- Function: hold the upper hinge bush inside a folded sheet-metal door.
- Datum: the hinge axis at the door's top face.
- The door is a pan, open at the back. Measured from the axis, its front skin with a backing strip ends 5.6 mm to the front, its side flange 6.8 mm outboard, and its back edge is 11 mm behind. The top flange is 1.2 mm thick.
- Inboard, a stiffener begins 24 mm from the axis.
- The side flange has two 6 mm holes for the block's M5 screws, 2.4 mm behind the axis, 32.2 and 52.2 mm below the datum.
- Bush: bought, bronze, 8 mm outside and 5 long, with a flange 11 x 1 that lies under the top flange.
- The pin's 4.9 mm journal ends 8.5 mm below the datum.
- Worst load: 790 N from the pin toward the door's front, when the open door is forced against its stop.
- Indoors, slightly warm. 600 a year.

A bush can't be pressed into 1.2 mm sheet, so a solid block fills the door's corner and carries it. I mill it from 6061, 16 mm square and 60 long. In that corner it touches the front's backing strip and the side flange, and ends 0.6 mm short of the door's back edge.

The worst load pushes the block onto the front of the door, so the strip backs it and the screws mainly locate it. That matters, because the bore lies off centre and leaves only 1.6 mm of wall on that side.

The bore is reamed to 8 mm for a press fit and is 9 mm deep. The bush takes 5, and the rest clears the pin's end, which stands 6.3 mm into the block.

Two M5 holes are tapped across it from the side flange, 30 and 50 mm below the block's top, which lies 2.2 mm under the datum. That keeps them well below the bore and spaces them 20 mm apart against twisting.

The part in FreeCAD (millimetres):

```python
"""Upper hinge block. Fills the door's corner and holds the bush, about the pin's axis.

z = 0 is the block's top, 2.2 below the door's top face; x points to the door's back, y outboard.
"""

import FreeCAD as App
import Part
from FreeCAD import Vector
from math import radians, tan

MOUTH, DRILL_ANGLE = 0.4, 118  # chamfer of a tapped or reamed hole; a twist drill's point
REAM_STOCK, REAM_ROOM = 0.2, 1  # a reamed hole is drilled so much smaller, and so much deeper
SHEET = 1.2
BEND = 2 * SHEET  # outside radius of the door's folds
PIVOT_INSET = 8
BLOCK, BLOCK_L, BLOCK_THREAD, BLOCK_SCREWS = 16, 60, 5, (30, 50)
BLOCK_AT = (BEND + BLOCK / 2 - PIVOT_INSET, PIVOT_INSET - SHEET - BLOCK / 2)  # from the pin's axis
BUSH_D = 8
BUSH_SEAT = 9
Y, Z = Vector(0, 1, 0), Vector(0, 0, 1)


def drill_point(d):
    """The length of a twist drill's cone."""
    return d / 2 / tan(radians(DRILL_ANGLE / 2))


def drilled_hole(part, mouth, way, d, depth):
    """A blind hole that ends in the drill's point; way points out of the piece."""
    part = part.cut(Part.makeCylinder(d / 2, depth, mouth, way * -1))
    return part.cut(Part.makeCone(d / 2, 0, drill_point(d), mouth - way * depth, way * -1))


def chamfered_hole(part, mouth, way, d, depth):
    part = part.cut(Part.makeCylinder(d / 2, depth, mouth, way * -1))
    return part.cut(Part.makeCone(d / 2 + MOUTH, d / 2, MOUTH, mouth, way * -1))


def reamed_hole(part, mouth, way, d, depth):
    part = drilled_hole(part, mouth, way, round(d - REAM_STOCK, 1), depth + REAM_ROOM)
    return chamfered_hole(part, mouth, way, d, depth)


x, y = BLOCK_AT
part = Part.makeBox(BLOCK, BLOCK, BLOCK_L, Vector(x - BLOCK / 2, y - BLOCK / 2, -BLOCK_L))
part = reamed_hole(part, Vector(0, 0, 0), Z, BUSH_D, BUSH_SEAT)
for z in BLOCK_SCREWS:
    part = chamfered_hole(part, Vector(x, y + BLOCK / 2, -z), Y, BLOCK_THREAD, BLOCK)

result = part
Part.show(result)
```
